Behind each pair of 120 V outlets in a rack power strip, three sprung metal strips need a housing; this is it. Datum: midway between the outlets, z = 0 on the outside of the case wall, inwards negative, in mm.

The outlet face closes it for good at z -2.6, over an outline of 70.4×34.4, with a locating step of 66.6×30.6 down to z -3.6 and inner walls down to z -8.4. In the middle, within x ±2.9 and y ±10.5, its ribs and screw boss reach down to z -10.9.

Outlets sit at x ±19.05. From each, the neutral and line jaws stand at x +2.5, y ±6.35, 11 wide, reaching 1.65 towards the middle and 2.5 outwards. Earth jaws stand at x -9.4, 5.5 wide, y ±3.2; their joining spine runs along y 2.4 to 3.2. All strips stand on z -19. Tabs of 6.3×0.8 leave at (2.5, ±8.45) and (-2.4, 2.8), and terminals begin at z -21.8.

A plug pushes with 67 N. Neutral to earth: 2 mm or more. 10,000 a year.

The strips stand on the floor and take a plug's push there, so the part is a plain tub with its inner floor at z -19. Floor and walls are 1.8 mm. I mould it in flame-retardant polycarbonate, which insulates, stays tough when warm and welds well ultrasonically. A 0.4 mm ridge round the rim melts to make the joint.

Neutral and earth metal lie only 1.5 mm apart in a straight line. A barrier 1.3 mm thick fills that gap and rises to z -9, just under the face's walls. It runs 2.5 mm past the neutral jaw, so the way round it is 3.8 mm. A mirrored one serves the line side. Shorter ribs at y ±9.7 back the outer strips when a blade spreads the jaws.

Slots of 6.7 x 1.2 mm let the tabs through with 0.2 mm all round. Everything draws straight out of the mould, with 1 degree on the walls and 0.5 on the barriers.

CAD program (FreeCAD, mm):

```python
"""Duplex body."""

import math

import FreeCAD as App
import Part
from FreeCAD import Vector

PANEL_T = 2
TAB_W = 6.3
TAB_T = 0.8
DUPLEX = {"outlets": 2, "pitch": 38.1, "length": 70.4, "screws": [(0, 0)], "panel": PANEL_T}
BLADE_X, BLADE_Y, EARTH_X = 2.5, 6.35, -9.4
BLOCK_H = 34.4
BLOCK_WALL = 1.8
SEAM_Z = -2.6
FLOOR_Z = -19
DIRECTOR = 0.4  # a ridge on the body's rim for the ultrasonic weld; it is drawn whole, before the horn sinks the body by this much
RIM_Z = SEAM_Z - DIRECTOR
RIB = 1.3
BARRIER_Z, BARRIERS = -9, [(-2, 3.95, 25), (BLADE_X, 9.7, 12)]  # x, y and length
DRAFT = 0.5
BLADE_JAWS = {"t": TAB_T, "gap": 0.45, "root": (0.85, 1.7), "width": 11, "tab": 0}  # 16 N on a blade of 1.4, and still elastic on one of 1.9
EARTH_JAWS = {"t": TAB_T, "gap": 3.5, "root": (2.4, 2.4), "width": 5.5, "tab": 7}  # 10 N on the pin


def rounded_rect(length, width, radius, z):
    x, y = length / 2 - radius, width / 2 - radius
    arcs = [
        Part.makeCircle(radius, Vector(cx, cy, z), Vector(0, 0, 1), 90 * i, 90 * i + 90)
        for i, (cx, cy) in enumerate([(x, y), (-x, y), (-x, -y), (x, -y)])
    ]
    edges = []
    for arc, following in zip(arcs, arcs[1:] + arcs[:1]):
        edges += [arc, Part.makeLine(arc.Vertexes[-1].Point, following.Vertexes[0].Point)]
    return Part.Wire(edges)


def tapered_block(length, width, radius, height, taper):
    """A rounded block from the rim, up or down by height; it narrows away from the rim if taper is positive."""
    inset = abs(height) * math.tan(math.radians(taper))
    start = rounded_rect(length, width, radius, RIM_Z)
    end = rounded_rect(length - 2 * inset, width - 2 * inset, radius - inset, RIM_Z + height)
    return Part.makeLoft([start, end], True, True)


def fillet_bottom(shape, radius):
    bottom = min(shape.Faces, key=lambda face: face.CenterOfMass.z)
    return shape.makeFillet(radius, bottom.Edges)


def rect(length, width, x, y, z):
    dx, dy = length / 2, width / 2
    return Part.makePolygon([
        Vector(x - dx, y - dy, z),
        Vector(x + dx, y - dy, z),
        Vector(x + dx, y + dy, z),
        Vector(x - dx, y + dy, z),
        Vector(x - dx, y - dy, z),
    ])


def outlet_xs(block):
    return [(i - (block["outlets"] - 1) / 2) * block["pitch"] for i in range(block["outlets"])]


STRIP_PLACES = [
    App.Placement(Vector(BLADE_X, BLADE_Y, 0), App.Rotation()),
    App.Placement(Vector(BLADE_X, -BLADE_Y, 0), App.Rotation(Vector(0, 0, 1), 180)),
    App.Placement(Vector(EARTH_X, 0, 0), App.Rotation()),
]  # neutral, line, earth


def tabs():
    """The x and y of each strip's tab in its block."""
    kinds = (BLADE_JAWS, BLADE_JAWS, EARTH_JAWS)
    points = [
        place.multVec(Vector(jaws["tab"], jaws["root"][1] + jaws["t"] / 2, 0))
        for place, jaws in zip(STRIP_PLACES, kinds)
    ]
    return [(point.x, point.y) for point in points]


block = DUPLEX

body = fillet_bottom(
    tapered_block(block["length"], BLOCK_H, 3, FLOOR_Z - BLOCK_WALL - RIM_Z, 1), 2
)
cavity = fillet_bottom(
    tapered_block(block["length"] - 2 * BLOCK_WALL, BLOCK_H - 2 * BLOCK_WALL, 1.2, FLOOR_Z - RIM_Z, 1), 0.6
)
body = body.cut(cavity)

inset = (BARRIER_Z - FLOOR_Z) * math.tan(math.radians(DRAFT))
barriers = []
for shift, y, length in BARRIERS:  # barriers between and beside the jaws
    for x in outlet_xs(block):
        for side in (-1, 1):
            base = rect(length, RIB, x + shift, side * y, FLOOR_Z)
            top = rect(length - 2 * inset, RIB - 2 * inset, x + shift, side * y, BARRIER_Z)
            barriers.append(Part.makeLoft([base, top], True, True))
body = body.multiFuse(barriers)

slot_l, slot_w = TAB_W + 0.4, TAB_T + 0.4
for x, y in tabs():
    corner = Vector(x - slot_l / 2, y - slot_w / 2, FLOOR_Z - BLOCK_WALL)
    body = body.cut(Part.makeBox(slot_l, slot_w, BLOCK_WALL, corner))

# the energy director
director_l = block["length"] - BLOCK_WALL + 2 * DIRECTOR
director_w = BLOCK_H - BLOCK_WALL + 2 * DIRECTOR
director = tapered_block(director_l, director_w, 2.5, DIRECTOR, 35).cut(
    tapered_block(director_l - 4 * DIRECTOR, director_w - 4 * DIRECTOR, 2.5 - 2 * DIRECTOR, DIRECTOR, -35)
)
body = body.fuse(director).removeSplitter()

result = body
Part.show(result)
```
